- Bridges the two front posts of a spray drone and holds down the root of its lance.
- Positions in mm from the aircraft's centre, x forward and y left.
- M4 threads in the post tops: (112.4, ±136.5) and (136.5, ±112.4).
- The lance's boom, 25 mm square, runs below along y = 0, with M5 threads at x = 114 and 142.
- A radar's bracket stands on top, held by the same two M5 screws. Its foot covers x = 102 to 160 and is 88 mm wide.
- Another plate fills the space behind x = 98.
- A 50 N knock down on the nozzle lifts the boom's root with about 120 N and pushes it forward with 510 N.
- Rain and spray. 60 a year.

The 120 N lift is what sizes this part. It acts midway between posts some 249 mm apart, so the moment is 120 × 249 / 4 = 7.5 N m.

I cut the bar from 2 mm 6061-T6 sheet by laser and anodise it. At the middle it is 84 mm deep, from x = 98 to 182. Less the two 5.5 mm screw holes, that gives about 153 MPa, without counting the radar's bracket on top. In 1.5 mm sheet it would be about 270 MPa, which is at yield.

The moment falls towards the posts, and the bar gets narrower with it. The front edge sweeps back to end 304 mm across, just outside the post screws, with rounded corners. The rear edge is nearly straight and meets the next plate. The 510 N acts in the plane of the sheet, where the bar is stiff.

The part in FreeCAD (millimetres):

```python
"""Front bar."""

import math

import FreeCAD as App
import Part
from FreeCAD import Vector

SIDES = (1, -1)
CLEAR = {3: 3.4, 4: 4.5, 5: 5.5}
SMA_HOLE = 6.5
ARM_ANGLES = {"front left": 45, "rear left": 135, "rear right": 225, "front right": 315}
DECK_T = 2
POST_R = 176
POST_SCREW_Y = 17
FRONT_BAR = [(182, 72, 40), (166, 118, 30), (126, 148, 12), (101, 152, 5), (98, 56)]
ANTENNA_X = -110
ANTENNA_Y = 225
BOOM_SCREWS = (50, 82, 114, 142)
TURNS = [App.Rotation(Vector(0, 0, 1), angle) for angle in ARM_ANGLES.values()]


def about_x(half):
    """A whole outline from its half on one side of the first axis."""
    return [*half, *((x, -y, *r) for x, y, *r in reversed(half))]


def outline(corners):
    """A face through corners (x, y) or (x, y, radius)."""
    points = [Vector(corner[0], corner[1], 0) for corner in corners]
    ends = []
    edges = []
    for i, corner in enumerate(corners):
        point = start = end = points[i]
        arc = None
        if len(corner) == 3:
            radius = corner[2]
            back = (points[i - 1] - point).normalize()
            ahead = (points[(i + 1) % len(points)] - point).normalize()
            half_angle = back.getAngle(ahead) / 2
            reach = radius / math.tan(half_angle)
            start = point + back * reach
            end = point + ahead * reach
            middle = point + (back + ahead).normalize() * (radius / math.sin(half_angle) - radius)
            arc = Part.Arc(start, middle, end).toShape()
        if ends:
            edges.append(Part.LineSegment(ends[-1], start).toShape())
        if arc:
            edges.append(arc)
        ends += [start, end]
    edges.append(Part.LineSegment(ends[-1], ends[0]).toShape())
    return Part.Face(Part.Wire(edges))


def holes(diameter, places):
    return [Part.makeCylinder(diameter / 2, DECK_T, place) for place in places]


POST_SCREWS = [turn.multVec(Vector(POST_R, side * POST_SCREW_Y, 0)) for turn in TURNS for side in SIDES]

plate = outline(about_x(FRONT_BAR)).extrude(Vector(0, 0, DECK_T))
plate = plate.cut(
    holes(CLEAR[4], POST_SCREWS)
    + holes(CLEAR[5], [Vector(x, 0, 0) for x in BOOM_SCREWS])
    + holes(SMA_HOLE, [Vector(ANTENNA_X, side * ANTENNA_Y, 0) for side in SIDES])
)

result = plate
Part.show(result)
```
